The control board of a small robot needs a seat above its two gearmotors. Datum: the drive axle's line for x (aft positive), the bottoms of the wall slots for z, the robot's middle for y; mm.

- Side walls: inner faces y ±65.1, 1.9 thick. Each has two slots, open upward and 6.6 wide, at x ±30, and two holes for M3 screws from outside at x ±14, z 8.5.
- Board: 68 x 100, middle at x -12, four M3 holes 58 x 90 apart, underside at z 6.
- Gearheads: tops at z -0.5, from the walls in to y ±41. Their motors lie further in, tops at z -2.5.
- Battery: 69 wide, front face at x 26, up to z 16. Your rear edge, with a push-on trim 1 thick and 70 long, keeps it from sliding forward.

It goes in from above with the board already fitted. The load is the board and the battery's push, 680 g in a hard stop. Indoors, 200 a year.

With only 0.5 mm above the gearheads, nothing can hang below the slot bottoms there, so the tray is a flat plate with everything turned upward. I laser-cut and bend it from 1.5 mm 5052 and leave it bare.

Four tongues, 6 mm wide, drop into the wall slots and carry the weight. Two ears, 42 mm long, take the side screws in clinched nuts. They point up, so their bends lead the tray in between the walls, with 0.3 mm of play a side.

The middle of the rear edge is at x 24. With its trim on, 1 mm is left to the battery. The trim hangs 1 mm below the plate, but it ends at y ±35, short of the gearheads, and clears the motors by at least 1.5 mm. The rear tongues are at x 30, behind the battery's face, so two arms reach back to x 37 outside y ±42, 7.5 mm clear of the pack. Four clinched standoffs, 6 mm tall from the plate's underside, put the board at its height.

CAD program (FreeCAD, mm):

```python
"""Board tray. The brief's datum (axle's line, slot bottoms) lies at x -74, z 69 here."""

import math

import FreeCAD as App
import Part
from FreeCAD import Vector

LEFT, RIGHT = -1, 1
SIDES = (LEFT, RIGHT)
FRONT, REAR = -1, 1
THIN = 1.52
THICK = 1.9
CLINCH_HOLE = 4.2
FIT_PLAY = 0.3  # a side, between the bare tray and the walls: for the walls' powder coat and the bends
RELIEF_W = 2
WALL_OUT = 67
WALL_IN = WALL_OUT - THICK
AXLE_X = -74
TRAY_Z, TRAY_X, TRAY_EDGE_X, TRAY_ARM_Y = 69, (-121, -37), -50, 42
TRAY_OUT = WALL_IN - FIT_PLAY
TRAY_EAR_L, TRAY_EAR_Z, TRAY_SCREW_DX, TRAY_SCREW_Z = 42, 83, 14, 77.5  # the ears point up, so that their bends lead in between the walls
TRAY_TONGUE_DX = 30
TRAY_TONGUE_W = 6
TRAY_SCREW_X, TRAY_TONGUE_X = [[AXLE_X + e * dx for e in (FRONT, REAR)] for dx in (TRAY_SCREW_DX, TRAY_TONGUE_DX)]
BOARD_X = -86
BOARD_HOLES = [(x, y) for x in (-29, 29) for y in (-45, 45)]


def rounded(*corners):
    """A face through corners (x, y) or (x, y, radius)."""
    points, runs = [Vector(*c[:2]) for c in corners], []
    for k, corner in enumerate(corners):
        here = points[k]
        if len(corner) < 3 or not corner[2]:
            runs.append([here])
            continue
        back, on = (points[k - 1] - here).normalize(), (points[(k + 1) % len(points)] - here).normalize()
        half, r = back.getAngle(on) / 2, corner[2]
        reach, sag = r / math.tan(half), r / math.sin(half) - r
        runs.append([here + back * reach, here + (back + on).normalize() * sag, here + on * reach])
    edges = []
    for run, after in zip(runs, runs[1:] + runs[:1]):
        if len(run) == 3:
            edges.append(Part.Arc(*run).toShape())
        edges.append(Part.LineSegment(run[-1], after[0]).toShape())
    return Part.Face(Part.Wire(edges))


def tray_plan():
    """The flat part of the board tray with its tongues, as far as the bends of its two ears."""
    bend = TRAY_OUT - 2 * THIN
    waist = bend - RELIEF_W - 1
    tab = lambda x, wide, y, r=0: [(x - wide / 2, waist), (x - wide / 2, y, r), (x + wide / 2, y, r), (x + wide / 2, waist)]
    first, last = [tab(x, TRAY_TONGUE_W, WALL_OUT, 1) for x in TRAY_TONGUE_X]
    half = [(TRAY_X[0], waist, 3), *first, *tab(AXLE_X, TRAY_EAR_L, bend), *last, (TRAY_X[1], waist, 2), (TRAY_X[1], TRAY_ARM_Y, 3), (TRAY_EDGE_X, TRAY_ARM_Y, 3)]
    return rounded(*half, *[(p[0], -p[1], *p[2:]) for p in half[::-1]])


root = TRAY_OUT - 2 * THIN - 1
plate = tray_plan().translated(Vector(0, 0, TRAY_Z)).extrude(Vector(0, 0, THIN))

# an ear's section (y, z), bent to an inside radius of THIN
section = rounded(
    (root, TRAY_Z),
    (TRAY_OUT, TRAY_Z, 2 * THIN),
    (TRAY_OUT, TRAY_EAR_Z),
    (TRAY_OUT - THIN, TRAY_EAR_Z),
    (TRAY_OUT - THIN, TRAY_Z + THIN, THIN),
    (root, TRAY_Z + THIN),
)
section.Placement = App.Placement(Vector(AXLE_X - TRAY_EAR_L / 2, 0, 0), App.Rotation(Vector(1, 1, 1), 120))
ear = section.extrude(Vector(TRAY_EAR_L, 0, 0))
tray = plate.multiFuse([ear, ear.mirror(Vector(0, 0, 0), Vector(0, 1, 0))]).removeSplitter()

holes = [Part.makeCylinder(CLINCH_HOLE / 2, THIN, Vector(BOARD_X + x, y, TRAY_Z)) for x, y in BOARD_HOLES]
holes += [
    Part.makeCylinder(CLINCH_HOLE / 2, THIN, Vector(x, s * TRAY_OUT, TRAY_SCREW_Z), Vector(0, -s, 0))
    for x in TRAY_SCREW_X
    for s in SIDES
]

result = tray.cut(holes)
Part.show(result)
```
